In an SC plug, one part has to back up the ferrule's spring, limit the ferrule's travel and take a 50 N pull from the cord's yarn into the inner housing, plus 9 N from the spring, without turning. From the plug's front, the housing has a 4.25 mm bore to 18.5 mm between two springy arms, which slits 3.0 mm wide part above and below, and whose windows run from 15.6 to 17.0 mm and are 4.3 mm high, with a mouth 4.5 mm wide behind them; the spring is 3.3 mm outside and ends at 15.6 mm, and the ferrule's hexagon flange, 3.5 mm across flats, has its shoulder at 9.6 mm and may move back 1.0 mm. A 1.45 mm tube with the fibre runs through the middle, a crimp sleeve of 4.4 mm bore clamps the yarn on this part from 19.7 mm backwards, and 1,000,000 are needed a year.

All three jobs lie on one axis, so this is a single turned part in free-cutting brass, nickel plated. Starting from hexagon bar, 5.1 mm across flats, gives it a collar that can't turn between the arms and fits on any two flats.

The collar's cone spreads the arms on the way in; its square rear face then catches 0.3 mm behind each side of the 4.5 mm mouth. That is about 1.7 mm² in all, so 59 N presses with 35 MPa.

In front, a 4.2 mm barrel with a 3.5 mm bore guides the spring. Its rim at 10.6 mm meets the corners of the flange after 1.0 mm of travel, before the spring is solid. Behind, a 4.0 mm post runs to 23.5 mm and leaves 0.2 mm all round for yarn under the uncrimped sleeve. It is drawn smooth, but needs a knurl from 19.7 mm backwards, at most 4.0 mm over its crests, to hold the yarn. The 2.3 mm bore lets the fibre's tube slide freely.

CAD program (CadQuery, mm):

```python
"""SC stopper. Of hexagon bar: spring pocket, a collar that snaps in on any two flats and can't turn, and a post for the yarn, whose knurl isn't drawn."""

import math

import cadquery as cq

EDGE = 0.2
SC_TRAVEL = 1.0
SC_SPRING_FROM = 9.6
SC_SPRING_TO = 15.6
SC_STOPPER_FROM, SC_STOPPER_D, SC_SPRING_BORE = SC_SPRING_FROM + SC_TRAVEL, 4.2, 3.5
SC_SNAP_HEX, SC_SNAP_D, SC_SNAP_FROM, SC_SNAP_TO = 5.1, 5.6, 15.6, 17
SC_POST_D, SC_POST_BORE, SC_POST_TO = 4.0, 2.3, 23.5


def core(*outline):
    """A round solid that is closed at both ends."""
    points = [(0, outline[0][1]), *[(d / 2, z) for d, z in outline], (0, outline[-1][1])]
    return cq.Workplane("XZ").polyline(points).close().revolve(360, (0, 0, 0), (0, 1, 0))


def hexagon(flats, start, end):
    return cq.Workplane("XY").workplane(offset=start).polygon(6, flats / math.cos(math.pi / 6)).extrude(end - start)


stopper = (
    core((SC_STOPPER_D - EDGE, SC_STOPPER_FROM), (SC_STOPPER_D, SC_STOPPER_FROM + EDGE), (SC_STOPPER_D, SC_SNAP_FROM),
         (SC_SNAP_D, SC_SNAP_TO - EDGE), (SC_SNAP_D, SC_SNAP_TO), (SC_POST_D, SC_SNAP_TO), (SC_POST_D, SC_POST_TO - EDGE),
         (SC_POST_D - 2 * EDGE, SC_POST_TO))
    .intersect(hexagon(SC_SNAP_HEX, SC_STOPPER_FROM, SC_POST_TO))
    .cut(cq.Workplane("XY").circle(SC_POST_BORE / 2).extrude(SC_POST_TO))
    .cut(cq.Workplane("XY").circle(SC_SPRING_BORE / 2).extrude(SC_SPRING_TO))
)

result = stopper
```
